At the rear right corner of a robot, a removable back shell meets the roof of the base. Design the block that clamps the roof there and gives the shell's lowest screw a hold. It stays put when the shells come off.

Datum: the roof's top, on the robot's centre line; x to the right, y to the rear, in mm. The roof is 3 thick. Under it lies a 6 mm plate with M5 threads at (188, 22) and (140, 57). The shell is 3 thick, and 12 above the roof its inside passes about (220, 12), (201, 57), (176, 75) and (137, 86). Near its lowest screw it leans inward by about 10 degrees as it rises. Its M4 screw enters at x = 156, 8 above the roof, square to the shell.

Keep clear of the front shell's parts (its former ends at y = -10, its skin at y = 0, and its ribs, which start 13 above the roof, at y = 5), and of the roof's opening: sides at x = 169, rear edge at y = 48, corners of radius 50. Terminals need x below 126 free. The screw may be pulled with 50 N. 300 a year.

Everything lies flat on the roof, so a plate routed from 12 mm ABS sheet will do, with no tool to pay for. ABS also suits the shells around it.

At the top, the outer edge follows the shell's inside with 0.2 mm to spare, so the block backs the shell near the screw. The inner edge follows the roof's opening. Inboard the block stops at x = 126, and forward at y = 10, clear of the front shell's parts. Two 5.5 mm holes take M5 screws down through the roof into the plate, and so clamp the roof.

The shell's screw comes in through the edge. Threads cut in ABS would wear with each service, so I drill a 5.6 mm hole, 11 deep, for an M4 heat-set insert. A 5 mm hole would be 0.6 mm too narrow for the usual insert, which would not start in it. Square to the leaning shell, the hole runs slightly downward. It enters above the middle of the thickness for that reason, and leaves about 1.9 mm over it at the mouth. A jig sets its angle.

CAD program (FreeCAD, mm):

```python
"""Right hem block. Here x runs to the robot's left, so the block lies at negative x; z = 0 is the roof's top."""

import math
import FreeCAD as App
import Part
from FreeCAD import Vector

CLEAR = {3: 3.4, 4: 4.5, 5: 5.5, 6: 6.6, 8: 9}  # ISO 273 clearance holes
GLUE = 0.2
WALL = 3
HEM = 325
BASE_OPENING = (338, 248, 50)
OPENING_Y = -76
RAIL_WELL = (252, 40, 10)
BODY_ROWS = [(285, 246, -245, 107, 0.45, 0.26), (HEM, 229, -242, 99, 0.44, 0.28), (370, 214, -240, 92, 0.43, 0.31), (480, 196, -237, 84, 0.41, 0.38),
             (650, 175, -230, 74, 0.39, 0.45), (850, 160, -211, 68, 0.37, 0.48), (1030, 163, -176, 78, 0.35, 0.48), (1130, 166, -150, 86, 0.33, 0.46),
             (1195, 160, -113, 84, 0.26, 0.40), (1236, 138, -64, 70, 0.20, 0.32), (1259, 95, -31, 47, 0.16, 0.22), (1268, 42, -16, 22, 0.12, 0.12)]
SEAM_DRAFT = 0.045
FORMER_T = 12
HEM_SPLIT = 10
BLOCK_SCREWS = [(-188, 22), (-140, 57)]
DRILL_POINT = 0.3  # of a drill's diameter
BACK_SCREW_X = -156
INSERT = (5.6, 4, 8)  # M4 heat-set insert: its hole, thread and length
INSERT_HOLE = 12


def fair(values, gaps):
    """Slopes of a spline through the values, level where they turn back."""
    rates = [(b - a) / h for a, b, h in zip(values, values[1:], gaps)]
    slopes = [0] * len(values)
    for _ in range(30):
        inner = [(k * (3 * p - a) + h * (3 * q - b)) / (2 * (h + k)) * (p * q > 0)
                 for p, q, h, k, a, b in zip(rates, rates[1:], gaps, gaps[1:], slopes, slopes[2:])]
        slopes = [(3 * rates[0] - slopes[1]) / 2, *inner, (3 * rates[-1] - slopes[-2]) / 2]
    return slopes


# The back half of the body
ROWS = [(z, half, -back, back, full) for z, half, _, back, _, full in BODY_ROWS]
TURNS = [math.pi / 2 + k * math.pi / 20 for k in range(-12, 13)]
GAPS = [math.dist(a[:4], b[:4]) for a, b in zip(ROWS, ROWS[1:])]
RUN = [0]
for gap in GAPS:
    RUN.append(RUN[-1] + gap)
STATIONS = [t + h * k / 3 for t, h in zip(RUN, GAPS) for k in range(3)] + RUN[-1:]
SLOPES = list(zip(*(fair(column, GAPS) for column in zip(*ROWS))))


def row_at(along):
    k = max(i for i in range(len(GAPS)) if i == 0 or RUN[i] <= along)
    h = GAPS[k]
    t = (along - RUN[k]) / h
    return [(1 + 2 * t) * (1 - t) ** 2 * a + t * t * (3 - 2 * t) * b + h * t * (1 - t) * ((1 - t) * p - t * q)
            for a, b, p, q in zip(ROWS[k], ROWS[k + 1], SLOPES[k], SLOPES[k + 1])]


def level(row, angle):
    """A point of a level section that is widest at y = 0."""
    z, half, _, back, full = row
    c, s = math.cos(angle), math.sin(angle)
    return Vector(half * c * (1 + full * s * s) * (1 - SEAM_DRAFT * s), back * s * (1 + full * c * c), z)


def section(along, depth):
    before, here, after = (row_at(along + d) for d in (-0.1, 0, 0.1))
    normals = []
    for a in TURNS:
        normal = (level(here, a + 0.01) - level(here, a - 0.01)).cross(level(after, a) - level(before, a))
        normal.normalize()
        normals.append(normal)
    if along in (0, RUN[-1]):  # the two ends stay flat
        rise = sum(n.z for n in normals) / len(normals)
        normals = [Vector(n.x, n.y, rise) for n in normals]
    points = [level(here, a) - n * depth for a, n in zip(TURNS, normals)]
    curve = Part.BSplineCurve()
    curve.interpolate(Points=points, Parameters=[float(k) for k in range(len(points))])
    return Part.Wire([curve.toShape(), Part.LineSegment(points[-1], points[0]).toShape()])


def body(depth=0):
    """What lies deeper than that under the surface."""
    return Part.makeLoft([section(along, depth) for along in STATIONS], True, False, False, 8)


def seat(solid, x, z):
    """The point where a line from behind first meets the solid, and the normal there, which points backwards."""
    inside = solid.common(Part.makeLine(Vector(x, 500, z), Vector(x, 0, z)))
    point = max(inside.Vertexes, key=lambda v: v.Y).Point
    face = min(solid.Faces, key=lambda f: f.distToShape(Part.Vertex(point))[0])
    normal = face.normalAt(*face.Surface.parameter(point))
    return point, normal * math.copysign(1, normal.y)


def insert_hole():
    """For the insert of the back half's screw."""
    point, normal = seat(body(), BACK_SCREW_X, HEM + 2 + FORMER_T / 2)
    floor = point - Vector(0, 0, HEM) - normal * (INSERT_HOLE + WALL)
    radius, tip = INSERT[0] / 2, DRILL_POINT * INSERT[0]
    drilled = Part.makeCylinder(radius, INSERT_HOLE + WALL, floor, normal)
    return drilled.fuse(Part.makeCone(0, radius, tip, floor - normal * tip, normal))


def make_right_hem_block():
    """Clamps a rear corner of the base's roof, and takes a screw of the back."""
    top = HEM + FORMER_T
    corner = Part.makePlane(200, 200, Vector(-RAIL_WELL[0] / 2 - 200, HEM_SPLIT, top))
    outline = body(WALL + GLUE).common(corner).Faces[0]
    block = outline.translated(Vector(0, 0, -top)).extrude(Vector(0, 0, FORMER_T))

    # Only a rounded corner of the base's opening reaches the block
    length, width, radius = BASE_OPENING
    centre = Vector(radius - length / 2, OPENING_Y + width / 2 - radius, 0)
    block = block.cut(Part.makeCylinder(radius, FORMER_T, centre))

    for x, y in BLOCK_SCREWS:
        block = block.cut(Part.makeCylinder(CLEAR[5] / 2, FORMER_T, Vector(x, y, 0)))
    return block.cut(insert_hole()).removeSplitter()


result = make_right_hem_block()
Part.show(result)
```
